Where a robot's forearm meets its wrist, four cables need holding so that the forearm's twisting, ±150°, never reaches their plugs. Two cables are 8 mm thick and two are 6. Their plugs, up to 22 mm across, are already fitted and have to pass through first.

You sit in a round seat, 66 mm across, in the wrist's end face. When the forearm is screwed on, its spigot closes the seat to 5 mm deep. Both sides have a 56 mm opening in the middle, so only the outer ring is gripped. Until then the piece must stay put by itself. Oil mist gets everywhere. 200 a year.

The plugs are bigger than the cables, so closed holes won't do. A 26 mm hole in the middle lets each plug through. From it, four slits lead out to eyes on a 42 mm circle. Each slit is 4.5 wide, so a 6 or 8 mm cable has to be pushed through and can't slip back by itself. The eyes are cut to the cables' own diameters.

Nitrile rubber grips the sheaths without cutting them, and oil doesn't harm it. The sheet is 6 mm thick, and the joint closes to 5. That 1 mm of squeeze clamps the outer ring, 5 mm wide, and stops the grommet turning with the cables. The outside is 66.6 ±0.3, so 0.6 over the seat. Laser-cut rubber this thick varies by about ±0.3. With only 0.1 over, a piece could come out 0.2 smaller than the seat and drop from it before the forearm is on. With 0.6, even the smallest piece has 0.3 to hold it.

The whole shape is flat, so it is laser-cut from sheet with no mould to pay for.

The model, in CadQuery:

```python
"""Wrist grommet. The plugs pass through its middle, and each cable is pushed into its own eye, which keeps the forearm's twist from the plugs."""

import math
import cadquery as cq


def polar(radius, angle):
    return radius * math.cos(math.radians(angle)), radius * math.sin(math.radians(angle))


def ring(radius, count, start=0):
    return [polar(radius, start + 360 * k / count) for k in range(count)]


POWER_D = {1: 15, 2: 15, 3: 12, 4: 8, 5: 8, 6: 8}
ENCODER_D = 6
CABLE_D = {(n, encoder): ENCODER_D if encoder else d for n, d in POWER_D.items() for encoder in (0, 1)}  # by motor, and 1 for its encoder
WRIST_SPIGOT_D = 66
GROMMET_THICK = 6
GROMMET_PRESS = 0.6  # over the seat; laser-cut rubber this thick varies by 0.3 either way
GROMMET_BORE = 26
GROMMET_THROAT = 4.5
GROMMET_LAY = dict(zip([(6, 1), (5, 1), (5, 0), (6, 0)], ring(21, 4, 45)))

grommet = (
    cq.Workplane("XY")
    .circle((WRIST_SPIGOT_D + GROMMET_PRESS) / 2)
    .circle(GROMMET_BORE / 2)
    .extrude(GROMMET_THICK)
)
for lead, (x, y) in GROMMET_LAY.items():
    throat = (
        cq.Workplane("XY")
        .transformed(rotate=(0, 0, math.degrees(math.atan2(y, x))))
        .rect(math.hypot(x, y), GROMMET_THROAT, centered=(False, True))
        .extrude(GROMMET_THICK)
    )
    eye = cq.Workplane("XY").moveTo(x, y).circle(CABLE_D[lead] / 2).extrude(GROMMET_THICK)
    grommet = grommet.cut(throat).cut(eye)

result = grommet
```
